- Upper half of the outer wall of an inflatable ring that holds a washcloth at the end of a soft arm.
- Datum: centre of the ring; y runs along its hole, x away from the forearm, z up from the joint plane.
- Below: a mirrored half, joined airtight in the plane z = 0.
- Inside: a lining that narrows in the middle. At both rims, y = ±58 to ±62 mm, it is a half cylinder 56 mm across outside. Its own side seams are 0.4 mm thick and 3 mm wide.
- Forearm: ends in a flat lip 128 mm wide, from x = -43 to -37 mm. Its upper ply fills z = 0 to 0.4 mm.
- Stay: a coated polyester tape 24 mm wide, centred on y = 0, runs from the top of the forearm at z = 22 mm. It is welded onto this wall on the forearm side, 47° up from the joint plane. The mirrored half has its own.
- Pressure 35 kPa. The payload pulls down with 5 N at the ring's centre.
- Must be soft against skin. Two a year.

Air needs room between this wall and the lining, so the wall bulges to a radius of 35 mm over its middle 84 mm. It then curves in to 28 mm at the rims, where it lies on the lining for a 4 mm lap weld.

The hoop load is 0.035 x 35 = 1.2 N/mm. That is too much for plain 0.4 mm PVC over months, so the wall is PVC-coated polyester mesh of the same thickness. I form it on a tool and trim it with a knife.

Four layers meet at some edges, and a flat seam would leak there. At the rims the seam therefore steps up by one film thickness over the lining's seam. On the forearm side a tab 124 mm wide steps up in the same way and laps 4.5 mm onto the forearm's lip. On the free side a plain 3 mm seam is enough.

The tab bends like a hinge, so it can't hold the ring up alone. The stay does that: the payload acts 37 mm from the lip's end and pulls the tape with 5 x 37 / 22 = 8 N.

CAD program (CadQuery, mm):

```python
"""Gripper top."""

import cadquery as cq

FORE_L = 362  # elbow to the end of the forearm's seam
FILM = 0.4
GRIPPER_X, GRIPPER_R, GRIPPER_RIM_R, GRIPPER_THROAT_R = 399, 35, 28, 11
GRIPPER_HALF, GRIPPER_LIP, GRIPPER_BARREL, GRIPPER_THROAT = 62, 4, 42, 26
GRIPPER_TAB, GRIPPER_SEAM = 6.5, 3


def sleeve_line(sketch, radius, straight, rim, way=1):
    """Along the gripper (y) from rim to rim: a lip, an S curve, a straight middle."""
    lip = GRIPPER_HALF - GRIPPER_LIP
    tangents = [(0, way), (0, way)]
    return (
        sketch.lineTo(rim, -way * lip)
        .spline([(radius, -way * straight)], tangents=tangents, includeCurrent=True)
        .lineTo(radius, way * straight)
        .spline([(rim, way * lip)], tangents=tangents, includeCurrent=True)
        .lineTo(rim, way * GRIPPER_HALF)
    )


OUTER_WALL = (GRIPPER_R, GRIPPER_BARREL, GRIPPER_RIM_R)


def sleeve_half(radius, straight, rim):
    sketch = cq.Workplane("XY").moveTo(rim, -GRIPPER_HALF)
    sketch = sleeve_line(sketch, radius, straight, rim).lineTo(rim + FILM, GRIPPER_HALF)
    sketch = sleeve_line(sketch, radius + FILM, straight, rim + FILM, way=-1)
    return sketch.close().revolve(180, (0, 0, 0), (0, -1, 0))


LINING_SEAM = (GRIPPER_THROAT_R + GRIPPER_SEAM, GRIPPER_THROAT, GRIPPER_RIM_R + GRIPPER_SEAM)
TAB_ROOT = FORE_L - GRIPPER_X + 0.1


def both_sides(radius, straight, rim, more=0):
    """The room of a wall on both sides of the axis, so much wider."""
    radius, rim = radius + more, rim + more
    sketch = cq.Workplane("XY").moveTo(rim, -GRIPPER_HALF)
    sketch = sleeve_line(sketch, radius, straight, rim).lineTo(-rim, GRIPPER_HALF)
    return sleeve_line(sketch, -radius, straight, -rim, way=-1).close()


def make_gripper_top():
    """Half of the ring's outer wall. Its seams step over the lining's at the rims, and its tab steps over the forearm's lip; both are welded through."""
    room = both_sides(*OUTER_WALL, FILM / 2).extrude(2 * FILM)
    cover = both_sides(*LINING_SEAM, 2 * FILM).extrude(2 * FILM)
    lining = both_sides(*LINING_SEAM).extrude(FILM)
    across = (False, True, False)
    seam = cq.Workplane("XY", origin=(TAB_ROOT, 0, 0)).box(
        GRIPPER_R + GRIPPER_SEAM - TAB_ROOT, 2 * GRIPPER_HALF, FILM, centered=across
    )
    step = cq.Workplane("XY", origin=(TAB_ROOT, 0, 0)).box(
        FILM, 2 * GRIPPER_HALF, 2 * FILM, centered=across
    )
    tab = cq.Workplane("XY", origin=(-GRIPPER_R - GRIPPER_TAB, 0, FILM)).box(
        GRIPPER_R + GRIPPER_TAB + TAB_ROOT, 2 * GRIPPER_HALF, FILM, centered=across
    )
    return (
        seam.union(step)
        .union(tab)
        .union(cover)
        .cut(room)
        .union(sleeve_half(*OUTER_WALL))
        .cut(lining)
    )


result = make_gripper_top()
```
